Two servo motors in a robot's forearm drive its wrist through HTD 5M belts, and each needs a pulley on its shaft, 800 a year in all. The shaft is Ø14, ends 28 mm from the motor's flange face, and has a collar up to 3 mm, a 5 mm key and an M5 thread in its end. The belt is 9 mm wide and runs from 19 to 28 mm above the same face, to an equal pulley of 24 teeth. A separate steel disc, Ø44, is screwed to the shaft's end and guides the belt's outer edge; it must clamp the pulley against the collar. Peak torque is 2.6 N m, and speed reaches 4,800 rpm in a closed, dry space.

Equal pulleys mean 24 teeth, 37.06 mm over the tips. At the 19.1 mm pitch radius the peak is a belt pull of about 136 N, so aluminium is strong enough and adds little inertia at 4,800 rpm.

The pulley is 26 mm long, from the collar at 3 mm to 29 mm. That is 1 mm past the shaft's end, so the disc presses on the pulley and not on the shaft. The outer 11 mm are toothed. Behind them stands a fixed rim, Ø44 and 2 mm thick; the outer rim is the separate disc, so the belt slides on before the disc is fitted.

The remaining 13 mm are a slim Ø22 hub that carries the teeth out to the belt. Its wall is 4 mm, and 1.7 mm over the keyway. The key pushes with only 2.6 N m / 7 mm = 370 N, so that is enough.

Turning makes the blank, milling the grooves, and broaching the keyway.

The part in build123d (millimetres):

```python
"""Wrist motor pulley. z = 0 is the hub's end on the shaft's collar, 3 mm from the motor's flange face; +z looks to the shaft's free end."""

import math
from collections import namedtuple
from build123d import *

X = Vector(1, 0, 0)
Y = Vector(0, 1, 0)


def polar(angle, radius=1):
    return Vector(math.cos(math.radians(angle)), math.sin(math.radians(angle)), 0) * radius


STOCK = 3
PITCH = {3: 0.5, 4: 0.7, 5: 0.8, 6: 1, 8: 1.25, 10: 1.5, 12: 1.75}
KEYWAY = {12: (4, 2.5, 1.8), 14: (5, 3, 2.3), 19: (6, 3.5, 2.8), 22: (6, 3.5, 2.8)}  # DIN 6885: width, depth in shaft, in hub
GROOVE_W = 3
GROOVE_DEPTH = 1.5
DRILL_POINT, JIG_POINT = 0.182, 0.3  # length of a drill's point in diameters: 140 degrees on the mill, 118 in a jig


def frame(way, point=(0, 0, 0), turn=0):
    """The plane at a point that looks along way."""
    across = Y if abs(way.X) > 0.99 else X - way * way.X
    return Plane(point, x_dir=across.rotate(Axis((0, 0, 0), way), turn), z_dir=way)


def on(way, point=(0, 0, 0), turn=0):
    return frame(way, point, turn).location


Facing = namedtuple("Facing", "name way points size rise hollow", defaults=(2 * STOCK, 0))  # an open face; size: a diameter or (width, height)
Pocket = namedtuple("Pocket", "name way point size rise corner", defaults=(2 * STOCK, 10))  # a face with walls near it
Bore = namedtuple("Bore", "name way point d depth was fit lead", defaults=(0, False, 0))  # was: the hole that is there already
Groove = namedtuple("Groove", "name way point d")
BackFacing = namedtuple("BackFacing", "name way point d outer rise")  # the far side of a flange, out from diameter d
Trim = namedtuple("Trim", "name way point d outer depth start end")  # takes off what stands outside diameter d, between two angles
Tapped = namedtuple("Tapped", "name way points d depth through jig drilled fine", defaults=(False, False, 0, 0))  # fine: the pitch, if it is not the coarse one
Drilled = namedtuple("Drilled", "name way points d depth head rise", defaults=(0, 0))  # through; the points lie under the screw heads
Sink = namedtuple("Sink", "name way points d depth")  # blind, drilled in a jig
Reamed = namedtuple("Reamed", "name way points d depth through jig", defaults=(False, False))


def pitch_of(holes):
    return holes.fine or PITCH[holes.d]


def tap_drill(holes):
    return round(holes.d - pitch_of(holes) + 0.01, 1)


def drilled_depth(holes):
    return holes.depth + 0.6 if isinstance(holes, Reamed) else holes.drilled or holes.depth + 3 * pitch_of(holes)


def spun(points):
    """A solid of revolution about z through (radius, z) points."""
    with BuildPart() as solid:
        with BuildSketch(Plane.XZ):
            Polygon(*points, align=None)
        revolve(axis=Axis.Z)
    return solid.part


def cutter(cut):
    """The room that one machined feature takes out."""
    if isinstance(cut, (Facing, Pocket)):
        with BuildPart() as room:
            with BuildSketch():
                if not isinstance(cut.size, tuple):
                    Circle(cut.size / 2)
                elif isinstance(cut, Pocket):
                    RectangleRounded(*cut.size, cut.corner)
                else:
                    Rectangle(*cut.size)
            extrude(amount=cut.rise)
        return room.part
    r = cut.d / 2
    if isinstance(cut, Bore):
        mouth = [(r + cut.lead, 0), (r, -cut.lead)] if cut.lead else [(r, 0)]
        return spun([(0, 0), *mouth, (r, -cut.depth), (0, -cut.depth)])
    if isinstance(cut, Groove):
        return spun([(r - GROOVE_W / 2, 0), (r + GROOVE_W / 2, 0), (r + GROOVE_W / 2, -GROOVE_DEPTH), (r - GROOVE_W / 2, -GROOVE_DEPTH)])
    if isinstance(cut, BackFacing):
        return spun([(r, 0), (cut.outer / 2, 0), (cut.outer / 2, -cut.rise), (r, -cut.rise)])
    if isinstance(cut, Trim):
        with BuildPart() as room:
            with BuildSketch(Plane.XZ.rotated((0, 0, cut.start))), Locations((r, -cut.depth)):
                Rectangle(cut.outer / 2 - r, cut.depth, align=Align.MIN)
            revolve(axis=Axis.Z, revolution_arc=cut.end - cut.start)
        return room.part
    if isinstance(cut, Sink) or isinstance(cut, Reamed) and cut.jig and not cut.through:
        return spun([(0, 0), (r, 0), (r, -cut.depth), (0, -cut.depth - JIG_POINT * cut.d)])
    if isinstance(cut, Drilled):
        mouth = [(0, cut.rise), (cut.head / 2, cut.rise), (cut.head / 2, 0)] if cut.head else [(0, 0)]
        return spun([*mouth, (r, 0), (r, -cut.depth), (0, -cut.depth)])
    if isinstance(cut, (Tapped, Reamed)) and cut.through:
        return spun([(0, 0), (r, 0), (r, -cut.depth), (0, -cut.depth)])
    core, deep = cut.d - 0.2 if isinstance(cut, Reamed) else tap_drill(cut), drilled_depth(cut)
    return spun([(0, 0), (r, 0), (r, -cut.depth), (core / 2, -cut.depth), (core / 2, -deep), (0, -deep - (JIG_POINT if cut.jig else DRILL_POINT) * core)])


def seats(cut, lift=0):
    """Where a feature stands, or the screws that go with it."""
    return [on(cut.way, Vector(point) + cut.way * lift) for point in getattr(cut, "points", None) or [cut.point]]


def machine(*cuts):
    """Cuts features, in their order, from the part that is being built."""
    for cut in cuts:
        with Locations(*seats(cut)):
            add(cutter(cut), mode=Mode.SUBTRACT)


Turned = namedtuple("Turned", "outside inside edge neck ring_groove lead tip", defaults=((), 0.5, None, None, None, None))


def length_of(steps):
    return sum(length for _, length in steps)


def contour(steps, edge, inside=False, lead=None, tip=None):
    """The (radius, z) line along steps, with every outward corner chamfered."""
    line, z, into = [], 0, 1 if inside else -1
    for k, (d, length) in enumerate(steps):
        ends = []
        for near, at, way in ((k - 1, z, 1), (k + 1, z + length, -1)):
            step = (steps[near][0] - d) * into / 2 if 0 <= near < len(steps) else 9
            size = min(edge if step > edge + (0.45 if inside else 0.85) else step, length / 3) if d else 0
            ends.append([(d / 2 + into * size, at), (d / 2, at + way * size)][::way] if size > 0.1 else [(d / 2, at)])
        if lead and k == len(steps) - 1:
            ends[0] = [(lead[0] / 2, z), (d / 2, z + lead[1])]
        if tip and k == len(steps) - 1:
            ends[1] = [(d / 2, z + length - tip[1]), (tip[0] / 2, z + length)]
        line += ends[0] + ends[1]
        z += length
    return line


def turned(shape):
    inner = contour(shape.inside or [(0, length_of(shape.outside))], shape.edge, inside=True)
    with BuildPart() as solid:
        with BuildSketch(Plane.XZ):
            Polygon(*contour(shape.outside, shape.edge, lead=shape.lead, tip=shape.tip), *inner[::-1], align=None)
            for groove, to in ((shape.neck, 500), (shape.ring_groove, 0)):
                if groove:
                    d, start, end = groove
                    with Locations(((d / 2 + to) / 2, (start + end) / 2)):
                        Rectangle(abs(to - d / 2), end - start, mode=Mode.SUBTRACT)
        revolve(axis=Axis.Z)
    return solid.part


def hub_keyway(bore, start, end):
    width, _, deep = KEYWAY[bore]
    with BuildPart() as room:
        with BuildSketch(Plane.XY.offset(start)):
            Rectangle(bore / 2 + deep, width, align=(Align.MIN, Align.CENTER))
        extrude(amount=end - start)
    return room.part


Motor = namedtuple("Motor", "frame length flange pilot circle screw shaft reach end_screw outlet", defaults=(0,))
WRIST_MOTOR = Motor(60, 140, 7, 50, 70, 4, 14, 28, 5)  # axes 5 and 6
MOTOR_PILOT = 3  # height of the pilot, and of the collar on the shaft
FORK_OUT = 80
PULLEY_END = 109
BELT_PITCH = 5
PITCH_LINE = 0.57
TOOTH_DEPTH, TOOTH_ROOT_R, TOOTH_TIP_R, TOOTH_FLANK = 2.2, 1.56, 0.5, 6  # the groove of ISO 13050 H5M
TEETH_LENGTH, RIM_T = 11, 2
WRIST_TEETH = 24


def tips(teeth):
    return round(teeth * BELT_PITCH / math.pi - 2 * PITCH_LINE, 2)


def pulley_blank(teeth, hub, length, bore):
    return Turned([(hub, length - TEETH_LENGTH - RIM_T), (round(tips(teeth)) + 7, RIM_T), (tips(teeth), TEETH_LENGTH)], [(bore, length)], 0.4)


WRIST_MOTOR_PULLEY = pulley_blank(WRIST_TEETH, 22, PULLEY_END - FORK_OUT - MOTOR_PILOT, WRIST_MOTOR.shaft)


def toothed(teeth):
    """A pulley's section, with a groove on +x."""
    radius = tips(teeth) / 2
    with BuildSketch(mode=Mode.PRIVATE) as groove:
        with BuildLine():
            middle = X * (radius - TOOTH_DEPTH + TOOTH_ROOT_R)
            feet = [middle + polar(side * (90 + TOOTH_FLANK), TOOTH_ROOT_R) for side in (1, -1)]
            ThreePointArc(feet[0], middle - X * TOOTH_ROOT_R, feet[1])
            Polyline(feet[0], feet[0] + polar(TOOTH_FLANK, 2), feet[1] + polar(-TOOTH_FLANK, 2), feet[1])
        make_face()
    with BuildSketch() as section:
        Circle(radius)
        with PolarLocations(0, teeth):
            add(groove.sketch, mode=Mode.SUBTRACT)
        fillet([v for v in section.vertices() if Vector(v).length > radius - 0.01], TOOTH_TIP_R)
    return section.sketch


def pulley(blank, teeth, *work):
    length, bore = length_of(blank.outside), blank.inside[-1][0]
    with BuildPart() as wheel:
        add(turned(blank))
        with BuildSketch(Plane.XY.offset(length)):
            Circle(tips(teeth) / 2 + 1)
            add(toothed(teeth), mode=Mode.SUBTRACT)
        extrude(amount=-TEETH_LENGTH, mode=Mode.SUBTRACT)
        if bore in KEYWAY:
            add(hub_keyway(bore, 0, length), mode=Mode.SUBTRACT)
        machine(*work)
    return wheel.part


result = pulley(WRIST_MOTOR_PULLEY, WRIST_TEETH)
```
